The front legs of a circular knitting machine are iron channels, open at the top. This part roofs one leg and carries two push buttons.

Datum: u runs outward from the machine's upright axis, y from the leg's middle, z from the floor.

- The leg's neck is 174 mm wide, with M6 threads in both sides at u 870 and 1,173, z 1,148. Its top lies at z 1,255 out to u 1,285, then slopes to z 1,066 at u 1,521.
- Below it, a ledge up to 190 mm wide lies at z 1,130 out to u 1,375, then falls to z 1,033 at u 1,520.
- A bowed cover below ends at z 1,032 and reaches u 1,566; the outlines should run on.
- Two 22 mm buttons sit 40 mm apart across the leg, about u 1,444, z 1,187, and face outward, 38° from vertical. One is an emergency stop, struck by hand. Under both lies a plate 1 mm thick, 60 mm along the slope and 88 mm across.
- A 10 mm cable or hose rises at u 800, y 0.
- Stay outside u 765, and below z 1,270.
- Warm air, full of lint.
- 240 a year.

The hood has to join a bowed nose, a sloping shoulder and a flat button seat. Sheet would need several welded pieces for that, so I cast it in sand, in aluminium A356; 240 a year repay the pattern.

The wall is 4 mm, and 3.5 mm on the sloping flanks of the button pad. Outer and inner bows share one centre, which keeps it even round the nose. Sides and nose lean in by 1°, so that the pattern draws.

The inside clears the leg's neck by about 2 to 4 mm. At the four screws, bosses and shims bridge that gap, so tightening hardly bends the wall. Each head sits in a 12 mm spot face with 4.5 mm of metal under it.

Boss faces 174 mm apart would have no play on the neck. Both castings are left rough there, and each can be a millimetre or more off, so the hood could jam on its way down, or the screws could pull its walls in. The faces therefore stand 177 mm apart, which takes up 1.5 mm on each casting. The fitter measures both widths and sticks shim washers on the neck, round the threads, thick enough to leave only 0.1 to 0.3 mm at each screw for the hood to slide down.

The shoulder is rounded, but buttons need a flat seat. A pad of 64 by 92 mm therefore stands out of it, 5 mm thick, with two 22.4 mm holes. A 32 mm hole in the top passes the cable or hose.

The lower edge stays 2 mm above the leg's ledge, so only the bosses locate the casting.

The part in build123d (millimetres):

```python
"""Leg hood."""

from math import atan2, degrees, radians, sqrt, tan
from build123d import *

DRAFT = 1
LEG_HALF = 95
LEG_NECK = 87
LEG_ROOM = 76
LEG_ROOT = 765
LEG_OUT = 1520
SEAM = [(LEG_ROOT, 1130), (1375, 1130), (LEG_OUT, 1033)]  # the leg's ledge; the hood's lower edge lies SEAM_GAP above it
HOOD_TOP, HOOD_KNEE, HOOD_SHOULDER, HOOD_WALL, NOSE_BULGE, HOOD_ROOT, SEAM_GAP = 1266, 1298, 1090, 4, 45, LEG_ROOT + 7, 2
HOOD_EDGE, HOOD_SCREWS = 7, [(870, 1148), (1173, 1148)]
BOSS_PLAY = 1.5  # on each side, between a boss and the leg's rough neck; taken up with shims
SHOULDER_SLOPE = degrees(atan2(HOOD_TOP - HOOD_SHOULDER, LEG_OUT - HOOD_KNEE))
STATION = Pos(1444, 0, 1187) * Rot(0, SHOULDER_SLOPE, 0)  # flat pad for the buttons
STATION_HOLES, STATION_PAD, STATION_SIZE, PANEL_HOLE = (-20, 20), 5, (64, 92), 22.4  # 22 hole
SERVICE_R = 800
UP = (0, 0, 1)
DOWN = (0, 0, -1)
OUT = (1, 0, 0)
LEFT = (0, 1, 0)
CUT, COMMON = Mode.SUBTRACT, Mode.INTERSECT
STANDING = (Align.CENTER, Align.CENTER, Align.MIN)

class Drilling:
    def __init__(self, points, direction, d, depth, pitch=None, counterbore=None, fit=False):
        self.points, self.direction, self.d, self.depth = points, direction, d, depth
        self.pitch, self.counterbore, self.fit = pitch, counterbore, fit


def spot(place, *point):
    return tuple((place * Pos(*point)).position) if point else tuple(place.position)


def way(place, direction):
    return tuple((place * Pos(*direction)).position - place.position)


def aim(point, direction):
    """A place whose z axis points that way; its x axis points up if z lies level."""
    return Plane(point, x_dir=UP if abs(direction[2]) < 1e-9 else None, z_dir=direction).location


def outline(corners, plane=Plane.XY):
    """A sketch through corners (u, v) or (u, v, radius)."""
    clockwise = sum((b[0] - a[0]) * (b[1] + a[1]) for a, b in zip(corners, corners[1:] + corners[:1])) > 0
    with BuildSketch(plane) as sketch:
        Polygon(*[c[:2] for c in corners[::-1 if clockwise else 1]], align=None)
        for u, v, radius in (c for c in corners if len(c) == 3):
            fillet(sketch.vertices().sort_by_distance((u, v, 0))[0], radius)
    return sketch.sketch


def prism(corners, axis, start, end, mode=Mode.ADD):
    """Extrudes corners (y, z) along X, (x, z) along Y or (x, y) along Z."""
    plane, direction = {"X": (Plane.YZ.offset(start), OUT), "Y": (Plane.XZ.offset(-start), LEFT), "Z": (Plane.XY.offset(start), UP)}[axis]
    extrude(outline(corners, plane), end - start, dir=direction, mode=mode)


def rectangle(u0, u1, v0, v1, radius=0):
    return [(u, v, radius) if radius else (u, v) for u, v in ((u0, v0), (u1, v0), (u1, v1), (u0, v1))]


def block(x0, x1, y0, y1, z0, z1, mode=Mode.ADD):
    with Locations(((x0 + x1) / 2, (y0 + y1) / 2, (z0 + z1) / 2)):
        Box(abs(x1 - x0), abs(y1 - y0), abs(z1 - z0), mode=mode)


def turned(corners, mode=Mode.ADD, at=Location(), arc=360):
    """Revolves corners (r, z) about the z axis of a place."""
    revolve(at * outline(corners, Plane.XZ), Axis(at.position, way(at, UP)), arc, mode=mode)


def pins(points, direction, d, length, mode=Mode.ADD):
    with Locations(*[aim(p, direction) for p in points]):
        Cylinder(d / 2, length, align=STANDING, mode=mode)


def holes(points, direction, d, depth):
    pins(points, direction, d, depth, CUT)


def drill(table, pointed=False):
    for row in table:
        holes(row.points, row.direction, row.d, row.depth)
        if row.counterbore:
            holes(row.points, row.direction, *row.counterbore)
        for point in row.points if pointed else ():
            r = (row.d - (row.pitch or 0)) / 2
            turned([(0, row.depth), (r, row.depth), (0, row.depth + r * tan(radians(20)))], CUT, aim(point, row.direction))


def hood_body(inset, root=HOOD_ROOT, low=1000):
    """Flat on top, with a rounded nose and shoulder, and a flat seat for the buttons; sides and nose lean in."""
    half, top = LEG_HALF - inset + (SEAM[0][1] - low) * tan(radians(DRAFT)), HOOD_TOP - inset
    nose = LEG_OUT - inset + (HOOD_SHOULDER - low) * tan(radians(DRAFT))

    def plan(end, half):
        """The bows of skin and room have one centre, so that the wall is even."""
        radius = ((half + inset) ** 2 + NOSE_BULGE ** 2) / (2 * NOSE_BULGE) - inset
        corner = end + NOSE_BULGE - radius + sqrt(radius ** 2 - half ** 2)
        with BuildSketch() as shape:
            with BuildLine():
                Polyline((corner, half), (0, half), (0, -half), (corner, -half))
                ThreePointArc((corner, -half), (end + NOSE_BULGE, 0), (corner, half))
            make_face()
        return shape.sketch

    slope = Vector(HOOD_KNEE - LEG_OUT, 0, HOOD_TOP - HOOD_SHOULDER)
    seat = STATION * Pos(0, 0, -STATION_PAD * bool(inset))
    pad = outline(rectangle(-STATION_SIZE[0] / 2, STATION_SIZE[0] / 2, -STATION_SIZE[1] / 2, STATION_SIZE[1] / 2, 10))
    with BuildPart() as p:
        extrude(Pos(0, 0, low) * plan(nose, half), top - low, taper=DRAFT)
        extrude(Pos(Vector(0, 0, HOOD_SHOULDER - inset / 2) - slope) * plan(LEG_OUT - inset, LEG_HALF + 3 - inset), 2.2 * slope.length, dir=slope.normalized(), mode=COMMON)
        block(-10, root, -110, 110, low, HOOD_TOP, CUT)
        fillet([e for e in p.edges() if abs(e.center().Y) > LEG_ROOM and e.center().Z > low + 1 and e.center().X > root + 1], HOOD_EDGE - inset)
        extrude(seat * Rot(180, 0, 0) * pad, 8, taper=-45)
        extrude(seat * pad, 8, taper=-45, mode=CUT)
    return p.part


def hood_core():
    """The room under the hood, with its prints below the seam and at the open end."""
    seam = [(u, z + SEAM_GAP) for u, z in SEAM]
    with BuildPart() as p:
        add(hood_body(HOOD_WALL, HOOD_ROOT - 40))
        for place in [aim((u, s * (LEG_NECK + BOSS_PLAY), z), (0, s, 0)) for u, z in HOOD_SCREWS for s in (1, -1)]:
            turned([(0, 0), (9, 0), (13, 8), (0, 8)], CUT, place)
        prism([(HOOD_ROOT - 40, 1000), (HOOD_ROOT - 40, seam[0][1]), *seam[1:], (1600, seam[2][1]), (1600, 1000)], "Y", -125, 125)
    return p.part


def hood_holes():
    return [*[Drilling([(u, s * (LEG_HALF + 1), z) for u, z in HOOD_SCREWS], (0, -s, 0), 6.6, 10, counterbore=(12, 3)) for s in (1, -1)],
            Drilling([(SERVICE_R, 0, HOOD_TOP)], DOWN, 32, 10), Drilling([spot(STATION, 0, y, 0) for y in STATION_HOLES], way(STATION, DOWN), PANEL_HOLE, 10)]


with BuildPart() as p:
    add(hood_body(0))
    add(hood_core(), mode=CUT)
    drill(hood_holes())

result = p.part
```
